We need the rotor shaft for a drone motor running at up to 45,000 rpm. Take the upper bearing's top face as zero, up positive.

Two ball bearings, bores 1.492 to 1.500 mm and inner rings 2.2 mm outside, sit from 0 to -2.0 and from -3.05 to -5.05 mm. The rotor's hub has a 1.47 mm bore, from +1.0 to +2.2 mm, and must be held at that height above the upper inner ring. The propeller seats at +1.8 mm, is recessed round the 0.4 mm of hub above its seat, and centres on the shaft with a 1.5 mm bore that ends 2 mm above the seat.

Below, a DIN 6799 size 1.2 clip, 0.3 mm thick, keeps the rotor in; its top face belongs at -5.3 mm, under a 0.2 mm shim that leaves 0.05 mm of end play below the lower inner ring. The drone's frame is at -6.7 mm.

Thrust pulls up with 0.8 N, a crash pushes 10 N sideways at the tip, and a knock puts 10 N down on the rotor's edge, 6.3 mm off the axis. It works in damp air. Volume is 2,000,000 a year.

One diameter can serve both bearings, the hub and the propeller: 1.490 mm slides through the tightest inner ring and is 0.02 mm over the hub's bore. That allows centreless grinding.

The hub's height needs a stop, so a flange 2.4 mm across and 1.0 mm long fills the space between inner ring and hub. Turning it from bar would cut away over half the metal. Instead it is headed from wire: the flange takes only 2.8 mm³, about 1.6 mm of wire length.

The material is stainless 420, hardened for the journals and fit for damp air. The edge knock is the worst load: 63 N mm, or 194 MPa, which is easy for hardened steel.

The clip's groove is 1.2 mm in diameter and 0.4 mm wide, with 0.9 mm of shaft beyond it. The total length of 10 mm stays 0.2 mm off the frame and puts 1.7 mm into the propeller, 1.3 mm of it in the bore. Both ends have 0.1 mm chamfers for assembly.

The model, in FreeCAD:

```python
"""Shaft, built upward from its lower end, which lies 6.5 mm below the upper bearing's top face.

CORE_Z, PROP_SEAT_Z, SHAFT_Z and TUBE_TOP (the upper bearing's top face) are heights above the drone's frame.
The bell is the rotor's cup, with the hub in its top.
"""

import FreeCAD as App
import Part
from FreeCAD import Vector

BEARING_BORE = 1.5  # of a 681X bearing (ISO 492: 1.492 to 1.500), and of the propeller's pilot
SHAFT_D = BEARING_BORE - 0.01  # ground within 0.001, to slide through the tightest inner ring
SHAFT_L = 10.0
SHAFT_TIP = 1.7  # above the propeller's seat
FLANGE_D = 2.4  # the bell is pressed down to it, and it rests on the upper inner ring
FLANGE_L = 1.0
LEAD_IN = 0.1  # chamfer on the shaft's ends and on the flange
BELL_H = 5.5
BELL_T = 0.8  # the bell's top, from the flange to the propeller's seat
GROOVE_D = 1.2
GROOVE_W = 0.4
GROOVE_LAND = 0.9  # to the shaft's end
CORE_Z = 3.0  # the bell's lower rim
PROP_SEAT_Z = CORE_Z + BELL_H
SHAFT_Z = PROP_SEAT_Z + SHAFT_TIP - SHAFT_L
TUBE_TOP = PROP_SEAT_Z - BELL_T - FLANGE_L
EPS = 1e-6


def circles(edges, diameter):
    """The circular edges of that diameter."""
    return [e for e in edges if isinstance(e.Curve, Part.Circle) and abs(2 * e.Curve.Radius - diameter) < EPS]


shaft = Part.makeCylinder(SHAFT_D / 2, SHAFT_L)
shaft = shaft.makeChamfer(LEAD_IN, circles(shaft.Edges, SHAFT_D))

flange = Part.makeCylinder(FLANGE_D / 2, FLANGE_L, Vector(0, 0, TUBE_TOP - SHAFT_Z))
flange = flange.makeChamfer(LEAD_IN, circles(flange.Edges, FLANGE_D))
shaft = shaft.fuse(flange).removeSplitter()

groove = Part.makeCylinder(FLANGE_D / 2, GROOVE_W, Vector(0, 0, GROOVE_LAND))
groove = groove.cut(Part.makeCylinder(GROOVE_D / 2, GROOVE_W, Vector(0, 0, GROOVE_LAND)))
shaft = shaft.cut(groove)

result = shaft
Part.show(result)
```
